Four of these hold a drone's power board, 120 mm square and 3.2 mm thick, above the body's lower plate. The board's underside lies 32.5 mm above the plate's upper face. Both have holes for M3 screws, on a 106 mm square; the plate is 1.5 mm thick. Heavy cable lugs are tightened on the board with 3 N m, which the four supports must resist, and the rotors shake it in flight. 120 are needed a year.

Tightening a lug tries to twist the board. The supports stand 75 mm from its centre, so 3 N m puts 3 / (4 × 0.075) = 10 N sideways on each.

A plain 6 mm pillar of 6061, turned from bar, is enough: 10 N × 32.5 mm over the drilled section's 20 mm³ makes 16 MPa. It is 32.5 mm long, with an M3 thread 9 mm deep in each end, so an M3×8 screw cannot bottom through the plate or the board. The middle stays solid. Both ends have a 0.4 mm chamfer and are otherwise alike, so it can't go in upside down.

The part in CadQuery (millimetres):

```python
"""Board pillar."""

import cadquery as cq

PITCH = {2.5: 0.45, 3: 0.5, 4: 0.7, 5: 0.8, 6: 1}  # ISO 261 coarse threads
PLATE_T = 1.5
POWER_Z = 34


def tapped(size, depth):
    """A blind thread, with its core hole two pitches deeper."""
    core = (
        cq.Workplane("XY")
        .circle((size - PITCH[size]) / 2)
        .extrude(depth + 2 * PITCH[size])
    )
    return cq.Workplane("XY").circle(size / 2).extrude(depth).union(core)


d = 6
length = POWER_Z - PLATE_T
size = 3

thread = tapped(size, size + 6)

result = (
    cq.Workplane("XY")
    .circle(d / 2)
    .extrude(length)
    .edges("%CIRCLE")
    .chamfer(0.4)
    .cut(thread)
    .cut(thread.mirror("XY", (0, 0, length / 2)))
)
```
